A small electric gripper closes by a lead screw, and this gear turns that screw. Its partner is a stainless pinion on the motor: module 0.3, 21 teeth, 20° pressure angle, with its axis 9.15 mm away.

The screw's tail is 2.97 mm across, with a flat 1.2 mm from the axis over its last 3.4 mm. It stands out 5.7 mm from the frame's wall, and the gear must not rub on that wall. The bay round it is 15.4 mm wide. The gear has to come off for service with a small hexagon key.

The motor gives 0.05 N m at 650 rpm, and its controller cuts off at 0.065 N m. The drive runs both ways, with a trace of grease, about 1.3 s a stroke. Make 300 a year.

The centre distance settles the teeth: 2 × 9.15 / 0.3 - 21 = 40. That makes a pitch circle of 12 mm and 12.6 mm over the tips, which fits the 15.4 mm bay. The screw turns at 650 × 21/40 = 341 rpm.

At the cut-off the tooth load is 0.065 / 0.00315 = 21 N. With a face of 2 mm the root stress is about 21 / (2 × 0.3 × 0.39) = 90 MPa, which phosphor bronze bears. Bronze also runs well against the stainless pinion with little grease. The blank is turned and the teeth are hobbed, thinned by 0.03 mm for play.

A hub 5.5 mm across and 3.4 mm long carries one M2 set screw, which bears on the shaft's flat. Teeth and hub together are 5.4 mm long, so with the hub flush with the shaft's end the teeth stay 0.3 mm off the wall. The bore is 3 mm, a close fit on the tail.

The model, in build123d:

```python
"""Input gear."""

import math
from build123d import *

GEAR_MODULE = 0.3
GEAR_TEETH = 40
BACKLASH = 0.03
GEAR_T = 2
GEAR_BORE = 3
HUB_D = 5.5
HUB_L = 3.4
UP = (Align.CENTER, Align.CENTER, Align.MIN)


def polar(r, angle, z=0):
    return Vector(r * math.cos(math.radians(angle)), r * math.sin(math.radians(angle)), z)


def gear_outline(module, teeth):
    """Involute teeth, 20 degrees, one of them on +x."""
    pitch = module * teeth / 2
    base, root, tip = pitch * math.cos(math.radians(20)), pitch - 1.25 * module, pitch + module

    def half_angle(r):
        roll = [math.tan(a) - a for a in (math.acos(base / pitch), math.acos(min(base / r, 1)))]
        return math.degrees((math.pi * module / 2 - BACKLASH) / (2 * pitch) + roll[0] - roll[1])

    radii = max(base, root), pitch, tip
    with BuildSketch() as sketch:
        with BuildLine():
            for k in range(teeth):
                middle, following = 360 * k / teeth, 360 * (k + 1) / teeth
                for side in (-1, 1):
                    flank = ThreePointArc(*[polar(r, middle + side * half_angle(r)) for r in radii])
                    if base > root:
                        Line(polar(root, middle + side * half_angle(root)), flank @ 0)
                Line(polar(tip, middle - half_angle(tip)), polar(tip, middle + half_angle(tip)))
                Line(polar(root, middle + half_angle(root)), polar(root, following - half_angle(root)))
        make_face()
    return sketch.sketch


SET_SCREW_AT = Pos(Z=GEAR_T + HUB_L / 2) * Rot(Y=90)
teeth = GEAR_TEETH

with BuildPart() as gear:
    extrude(gear_outline(GEAR_MODULE, teeth), GEAR_T, dir=(0, 0, 1))
    Cylinder(HUB_D / 2, GEAR_T + HUB_L, align=UP)
    Hole(GEAR_BORE / 2)
    with Locations(SET_SCREW_AT):
        Cylinder(2 / 2, HUB_D, align=UP, mode=Mode.SUBTRACT)

result = gear.part
```
